One seal design is to serve two places on each of our two pump pistons: against solvent at 1,200 bar, and against wash liquid near ambient pressure. That makes 8,000 a year.

- Piston: polished zirconia, 3.2 mm, stroke 12 mm, up to 21 mm/s. On the return only a spring of 48 to 97 N moves it, so drag must be low.
- Gland: 7.2 mm bore, 3.8 mm long from the backing face. Liquid comes from the far end.
- Backing: a flat face with a close-fitting PEEK ring around the piston.
- Energiser: a bought canted-coil spring ring, mean diameter 5.2 mm, 1.2 mm thick, working when squeezed to 1 mm.
- Liquids: water, methanol, ethanol, acetonitrile.
- Life: day and night running, typically at 1 mL/min; seals may be replaced.

Low drag and high pressure pull against each other, so only a short lip is meant to grip the piston. It is 1.2 mm long and bored to 3.16 mm, 0.04 mm under the rod. The rest of the bore is 3.25 mm, to run free at low pressure. The lip touches π × 3.2 × 1.2 = 12 mm², where a full-length bore would touch 35. At 1,200 bar, which is 120 MPa, this saving is lost: polyethylene yields at about 20 MPa, and is pressed onto the rod along its whole length. Whether the bore then opens enough for the spring to return the piston is to be tested.

A groove 1 mm wide and 2 mm deep faces the liquid and holds the coil spring, which spreads the lips at low pressure. As pressure rises, the liquid in the groove presses them harder. The seal is 3.5 mm high, which leaves 0.3 mm in the gland for liquid to get in. A solid base 1.5 mm thick rests on the backing.

The lips are 7.28 mm outside for a tight fit in the 7.2 mm gland, tapered over the last 0.4 mm. The solid base is only 7.15 mm outside over its 1.5 mm of height, and so goes in with 0.05 mm to spare. At 7.28 mm the gland would squeeze it as well: its bore would shrink by about 0.08 mm, from 3.25 to 3.17 mm, and grip the rod.

The material is polyethylene of ultra-high-molecular-weight grade, which wears slowly and withstands the solvents. It is turned from rod, as the lips are only about 0.5 mm thick. Wear life is to be tested.

CAD program (build123d, mm):

```python
"""Piston seal."""

from math import radians, tan
from build123d import *

PISTON_D = 3.2
SEAL_D = 7.2
SEAL_H = 3.5
LIP_H = 1.2
BASE_H = 1.5  # solid, up to the floor of the groove
CONE_L = 2.7
Y = Vector(0, 1, 0)
Z = Vector(0, 0, 1)
CUT = Mode.SUBTRACT


def at(point, way=Z):
    """A frame whose z points along way, and whose y points up (for upright ways, to +y)."""
    up = Y if abs(Vector(way).Z) > 0.999 else Z
    return Location(Plane(point, up.cross(Vector(way)), way))


def rod(point, way, d, length, mode=Mode.ADD, draft=0):
    low = (Align.CENTER, Align.CENTER, Align.MIN)
    with Locations(at(point, way)):
        if draft:
            Cone(d / 2, d / 2 - length * tan(radians(draft)), length, align=low, mode=mode)
        else:
            Cylinder(d / 2, length, align=low, mode=mode)


def turned(profile, bore=0):
    """Revolves a list of (diameter, z) about z."""
    with BuildSketch(Plane.XZ) as section:
        Polygon((bore / 2, profile[0][1]), *[(d / 2, z) for d, z in profile], (bore / 2, profile[-1][1]), align=None)
    revolve(section.sketch, Axis.Z)


def drill(bores):
    """Each bore is (mouth, way, steps), and each step (drill | flat | ream | bore | tap | cone, diameter, depth)."""
    for mouth, way, steps in bores:
        for kind, d, depth in steps:
            if kind == "cone":  # 40 degrees included
                rod(Vector(mouth) + way * depth, way, d, CONE_L, CUT, draft=20)
            else:
                rod(mouth, way, d, depth, CUT)


# Polyethylene jacket: the lips fit tightly in the gland, the base loosely, so that its bore stays wider than the piston
SEAL = [(SEAL_D - 0.05, 0), (SEAL_D - 0.05, BASE_H), (SEAL_D + 0.08, BASE_H), (SEAL_D + 0.08, SEAL_H - 0.4), (SEAL_D - 0.2, SEAL_H)]
SEAL_BORES = [((0, 0, SEAL_H), -Z, [("drill", 3, SEAL_H), ("ream", PISTON_D - 0.04, SEAL_H)]),
              ((0, 0, 0), Z, [("flat", PISTON_D + 0.05, SEAL_H - LIP_H)])]  # behind the lip the bore is wider than the piston
SEAL_GROOVE = (5.2, 1, 2)  # mean diameter, width, depth: the spring in it spreads the lips

d, w, depth = SEAL_GROOVE
with BuildPart() as seal:
    turned(SEAL)
    drill(SEAL_BORES)
    with BuildSketch(Plane.XY.offset(SEAL_H)):
        Circle((d + w) / 2)
        Circle((d - w) / 2, mode=CUT)
    extrude(amount=-depth, mode=CUT)

result = seal.part
```
